This bracket fixes a worm gear motor behind the mounting plate in a robot's head, where it tilts the head with 3.5 N m and up to 7 N m when stalled. The output shaft runs parallel to the plate, 38.5 mm behind it. The gearbox, 40 mm deep and 58 mm long, from 18 mm below the shaft to 40 mm above it, has a 13 mm bush round the shaft and four M4 threads, 6 mm deep, in the same face, 13 mm below and 35 mm above the shaft and 15 mm to either side of it toward and away from the plate. A 30 mm coupling on the shaft ends 3 mm from that face. The plate offers two M4 clearance holes 18 mm outboard of the face, 9 mm below and 31 mm above the shaft, with screws from the front. Build 200 a year.

With 3 mm between gearbox and coupling, the web has to be thin and stiff, so it is 2 mm steel, laser-cut, bent once and zinc plated. The coupling keeps 1 mm of air.

The web is 64 mm wide and 60.5 mm high and covers the gearbox's face. A 14 mm hole clears the bush, and four 4.5 mm holes take the motor's screws. Their heads just pass outside the coupling.

The foot turns outboard, under the gearbox, where there is room. It is 28 mm long and has 5.4 mm holes for two clinch nuts, since the screws come from the plate's front and the motor hides the back.

At stall the screw on the pulling side sees 7,000 / 52 = 135 N. Acting 19 mm from the web on half the foot's width, it gives 135 × 19 / 21.3 = 120 MPa. That is acceptable for a rare stall.

The model, in CadQuery:

```python
"""Motor mount. Its foot lies behind the head plate, at z = 0, and its web carries the tilt motor.

z points back from the plate, y up the head and -x outboard. The origin lies in the plane of the gearbox's face, 11 above the shaft.
"""

import cadquery as cq

SIDES = (1, -1)  # the two signs, for a grid of holes


def grid(dx, dy, x=0, y=0):
    return [(x + i * dx / 2, y + j * dy / 2) for i in SIDES for j in SIDES]


CLEAR = {3: 3.4, 4: 4.5, 5: 5.5, 6: 6.6, 10: 10.5}
WORM_GEAR_MOTOR_BOX_L = 58  # gearbox length
WORM_GEAR_MOTOR_BOX_W = 40  # gearbox width
WORM_GEAR_MOTOR_END = 18  # from the shaft to the gearbox's far end
WORM_GEAR_MOTOR_HX = 48  # fixing holes, along the gearbox
WORM_GEAR_MOTOR_HY = 30  # fixing holes, across
LUG_H = 16
CLINCH = {3: (4.2, 6.3, 1.5), 4: (5.4, 7.9, 2)}  # self-clinching nuts: hole, body, height
CLINCH_HOLE = CLINCH[4][0]
BRACKET_T = 2
WORM_HOLES = grid(WORM_GEAR_MOTOR_HX, WORM_GEAR_MOTOR_HY, WORM_GEAR_MOTOR_END - WORM_GEAR_MOTOR_BOX_L / 2, 0)
MOUNT_Y, MOUNT_W, MOUNT_FOOT, MOUNT_SCREWS = 11, 64, 28, [(18, 20), (18, -20)]
HEAD_WALL = 2.5
HEAD_FRONT = 60
PLATE_T = 3
PLATE_Z = HEAD_FRONT - HEAD_WALL - LUG_H - PLATE_T

t = BRACKET_T
top = PLATE_Z + WORM_GEAR_MOTOR_BOX_W / 2 + 2

# a bent steel strip, with an inside radius of one thickness
mount = (
    cq.Workplane("XZ")
    .polyline([(-MOUNT_FOOT, 0), (t, 0), (t, top), (0, top), (0, t), (-MOUNT_FOOT, t)])
    .close()
    .extrude(MOUNT_W / 2, both=True)
    .edges(cq.selectors.NearestToPointSelector((0, 0, t)))
    .fillet(t)
    .edges(cq.selectors.NearestToPointSelector((t, 0, 0)))
    .fillet(2 * t)
)

# clinch nut holes in the foot
mount = (
    mount.copyWorkplane(cq.Workplane("XY", origin=(0, 0, t)))
    .pushPoints([(-x, y) for x, y in MOUNT_SCREWS])
    .hole(CLINCH_HOLE)
)

# shaft and gearbox holes in the web
mount = (
    mount.copyWorkplane(cq.Workplane("YZ", origin=(t, 0, 0)))
    .pushPoints([(-MOUNT_Y, PLATE_Z)])
    .hole(14)
    .copyWorkplane(cq.Workplane("YZ", origin=(t, 0, 0)))
    .pushPoints([(-x - MOUNT_Y, PLATE_Z + y) for x, y in WORM_HOLES])
    .hole(CLEAR[4])
)

result = mount
```
